Three of these parts carry the motor plate of a circuit breaker's drive 45 mm in front of the mechanism's front plate, at 0/0, 30/188 and 135/100 mm (across/up, from the lowest one). The front plate is 4 mm S355, not yet zinc plated, with a 10 mm hole at each place, and a spring moves within 2 mm of its rear face at the uppermost one, so nothing may stand out there; the motor plate is 6 mm thick with 6.6 mm holes, and is fitted from the front as a finished unit once the mechanism is closed. The drive pushes the motor plate sideways with up to 1.3 kN, indoors at -25 to 40 °C, and 6,000 parts are needed a year.

The rear end can't have a screw head, because of the spring, so it is welded into the front plate; the front end is tapped for a bolt. Welding decides the steel: S355, since free-cutting steel tends to crack in the seam. The part is turned from drawn bar and zinc plated together with its plate.

A 9.9 mm spigot finds the 10 mm hole. It is 3.5 mm long in a 4 mm plate, and the 0.5 mm recess left behind it takes the plug weld without a bead standing out.

The body is 16 mm thick and 45 mm long. Its shoulder rests on the plate, so a side load tips it about a rim 8 mm from the axis. If one spacer took all the load, the spigot would be pulled with 1,300 x 45 / 8 = 7.3 kN, or 95 MPa over its 77 mm². The weld takes the same pull in shear round the 10 mm hole, and filling the recess alone isn't enough: 0.5 mm of depth gives 16 mm² and 465 MPa, while S355 yields in shear at about 205 MPa. The weld must therefore fuse spigot and plate to a depth of 2 mm from the plate's rear face, which gives 63 mm² and 116 MPa; the weld drawing has to state this depth.

The M6 thread is 13 mm deep. A 16 mm bolt through the 6 mm plate enters it by 10 mm.

The model, in build123d:

```python
"""Motor spacer."""

from functools import cache
from math import copysign
from build123d import *

PLATE_T = 4
FRONT_PLATE_Y = 284
POST_HOLE = 10
MOTOR_PLATE_Y = 235
CUT = Mode.SUBTRACT
PITCH = {2: 0.4, 3: 0.5, 4: 0.7, 6: 1, 8: 1.25, 10: 1.5, 12: 1.75}
CORE = {2: 1.6, 3: 2.5, 4: 3.3, 6: 5, 8: 6.8, 10: 8.5, 12: 10.2}


def rounds(d, z0, z1, at=((0, 0),), on=Plane.XY, mode=Mode.ADD):
    with Locations(*(on.location * Pos(x, y, (z0 + z1) / 2) for x, y in at)):
        Cylinder(d / 2, abs(z1 - z0), mode=mode)


def holes(d, z0, z1, at=((0, 0),), on=Plane.XY):
    rounds(d, z0, z1, at, on, CUT)


def core_end(d, mouth, end):
    """The core hole of a blind thread goes two pitches deeper."""
    return end + copysign(2 * PITCH[d], end - mouth)


def tapped(d, mouth, end, at=((0, 0),), on=Plane.XY):
    holes(d, mouth, end, at, on)
    holes(CORE[d], end, core_end(d, mouth, end), at, on)


def turned(*profile, mode=Mode.ADD):
    """A closed profile of (diameter, z) or (diameter, z, radius), revolved about z."""
    revolve(Plane.XZ * outline([(d / 2, *rest) for d, *rest in profile]), Axis.Z, mode=mode)


def outline(points, r=0):
    """A polygon with all corners rounded by r; a third number rounds that corner alone."""
    corners = [p[:2] for p in points]
    area = sum(a[0] * b[1] - b[0] * a[1] for a, b in zip(corners, corners[1:] + corners[:1]))
    with BuildSketch() as s:
        Polygon(*(corners if area > 0 else corners[::-1]), align=None)
        if r:
            fillet(s.vertices(), r)
        for x, y, radius in (p for p in points if len(p) > 2):
            fillet(s.vertices().sort_by_distance((x, y, 0))[0], radius)
    return s.sketch


SPIGOT = 3.5
SPACER_LONG = FRONT_PLATE_Y - PLATE_T - MOTOR_PLATE_Y
SPACER_THREAD = (6, SPACER_LONG, SPACER_LONG - 13)


@cache
def make_motor_spacer():
    with BuildPart() as p:
        turned((0, -SPIGOT), (POST_HOLE - 0.1, -SPIGOT), (POST_HOLE - 0.1, 0), (16, 0), (16, SPACER_LONG), (0, SPACER_LONG))
        tapped(*SPACER_THREAD)
    return p.part


result = make_motor_spacer()
```
